Inside a toy's gear motor, the first double gear takes the drive from the motor's pinion and passes it to a large wheel. It turns freely on a steel pin of 1.0 mm.

Measure downward from the plate above it, along that pin. The motor's pinion has 8 teeth, module 0.3, with a profile shift of +0.3. It lies 3.9 mm away and spans 0.1 to 1.7 mm. The driven wheel has 40 teeth, module 0.3, with a shift of −0.3. It lies 7.2 mm away and spans 1.1 to 1.9 mm. Another gear's face lies 2.1 mm down on the same pin.

The gear runs at about 8,000 rpm, greased. When the output's clutch slips it carries 1.1 mN m, losses included. Keep it quiet, please. We build 20,000 motors a year.

The centre distances give the teeth: 18 to mesh with the motor's pinion and 8 for the large wheel, with shifts of −0.3 and +0.3 to match their partners.

PA6 runs quietly and its small teeth are tough. Wheel and pinion are moulded together, so they can't slip on each other.

The upper wheel is 0.8 mm thick and ends 0.2 mm above the large one. The whole gear is 1.95 mm long, which leaves 0.15 mm of end play. The bore is 1.04 mm, and 0.41 mm of wall remains under the pinion's teeth, whose roots are rounded.

On the pinion's pitch radius of 1.2 mm the load is 1.1 / 1.2 = 0.92 N. With a form factor of 0.3, the teeth see 0.92 / (0.8 × 0.3 × 0.3) = 13 MPa.

The top face runs close under the plate, so the gate sits in a well 0.3 mm deep.

The part in FreeCAD (millimetres):

```python
"""The first double gear, along Z, the pin's axis. Z = 0 is its top face, 0.1 mm below the plate; the pinion points down."""

import math
import FreeCAD as App
import Part
from FreeCAD import Vector

U = 8.0                             # ample length for cutting the bore
END_GAP = 0.1                       # half of this stays free under the gear
PRESSURE_ANGLE = 20
STAGES = [(0.3, 8, 18, 0.8), (0.3, 8, 40, 0.8), (0.3, 9, 39, 1.5), (0.4, 9, 27, 3.5)]   # from the motor on: module, teeth of pinion and wheel, face width
GEAR_SHIFT, GEAR_BACKLASH, GEAR_GAP, GEAR_TOP = 0.3, 0.05, 0.2, -2.15
IDLER_PIN_D = 1.0
GEAR_PIN_PLAY = 0.04
GATE_WELL_D, GATE_WELL = 1.1, 0.3   # a well in each wheel keeps the gate's vestige off its neighbours
Z = Vector(0, 0, 1)


def tan(angle):
    return math.tan(math.radians(angle))


def polar(radius, angle):
    return Vector(radius * math.cos(math.radians(angle)), radius * math.sin(math.radians(angle)), 0)


def teeth(module, count, thickness, tip_r, root_r, turn=0.0, rounded=0.0):
    """Outline of an involute gear with a tooth on +X, turned by so many teeth; thickness on the pitch circle. rounded: depth of its round roots."""
    pitch_r = module * count / 2
    base_r = pitch_r * math.cos(math.radians(PRESSURE_ANGLE))
    roll = lambda r: math.degrees(math.sqrt(max(r * r / base_r**2 - 1, 0)) - math.acos(min(base_r / r, 1)))
    half = lambda r: math.degrees(thickness / 2 / pitch_r) + roll(pitch_r) - roll(r)
    foot_r = root_r + rounded
    start_r = max(base_r, foot_r)
    edges = []
    for k in range(count):
        mid, pitch = (k + turn) * 360 / count, 360 / count
        flanks = []
        for side in (-1, 1):
            flank = []
            if foot_r < base_r:
                flank.append(Part.LineSegment(*[polar(r, mid + side * half(r)) for r in (foot_r, base_r)]).toShape())
            flank.append(Part.Arc(*[polar(r, mid + side * half(r)) for r in (start_r, (start_r + tip_r) / 2, tip_r)]).toShape())
            flanks.append(flank)
        tip = Part.LineSegment(polar(tip_r, mid - half(tip_r)), polar(tip_r, mid + half(tip_r))).toShape()
        root = Part.Arc(polar(foot_r, mid + half(foot_r)), polar(root_r, mid + pitch / 2), polar(foot_r, mid + pitch - half(foot_r))).toShape()
        edges += flanks[0] + [tip] + flanks[1][::-1] + [root]
    return Part.Face(Part.Wire(edges))


LEVELS = [GEAR_TOP - sum(face + GEAR_GAP for *_, face in STAGES[:k]) for k in range(len(STAGES) + 1)]    # each wheel's top, and the floor under the last, on the motor's own scale, where the plate's underside is at -2.05


def pinion_teeth(stage):
    """The pinion of a stage, with a tooth on +X."""
    module, count, _, _ = STAGES[stage]
    radius, thickness = module * (count / 2 + GEAR_SHIFT), module * (math.pi / 2 + 2 * GEAR_SHIFT * tan(PRESSURE_ANGLE))
    return teeth(module, count, thickness, radius + module, radius - 1.2 * module, rounded=0.7 * module)


def wheel_teeth(stage):
    """The wheel of a stage, with a gap on +X; the backlash comes off its teeth."""
    module, _, count, _ = STAGES[stage]
    radius, thickness = module * (count / 2 - GEAR_SHIFT), module * (math.pi / 2 - 2 * GEAR_SHIFT * tan(PRESSURE_ANGLE)) - GEAR_BACKLASH
    return teeth(module, count, thickness, radius + 0.9 * module, radius - 1.2 * module, 0.5, 0.5 * module)


def gate_at(stage):
    """Where a wheel's gate well lies: half way out to its teeth."""
    module, _, count, _ = STAGES[stage]
    return Vector(0, module * count / 4, 0)


stage = 0
pin_d = IDLER_PIN_D

wheel = wheel_teeth(stage).extrude(Z * -STAGES[stage][-1])
pinion = pinion_teeth(stage + 1).extrude(Z * -(LEVELS[stage] - LEVELS[stage + 2] - END_GAP / 2))
bore = Part.makeCylinder((pin_d + GEAR_PIN_PLAY) / 2, 2 * U, Vector(0, 0, -U))
well = Part.makeCylinder(GATE_WELL_D / 2, 2 * GATE_WELL, gate_at(stage) - Z * GATE_WELL)

result = wheel.fuse(pinion).removeSplitter().cut(bore).cut(well)
Part.show(result)
```
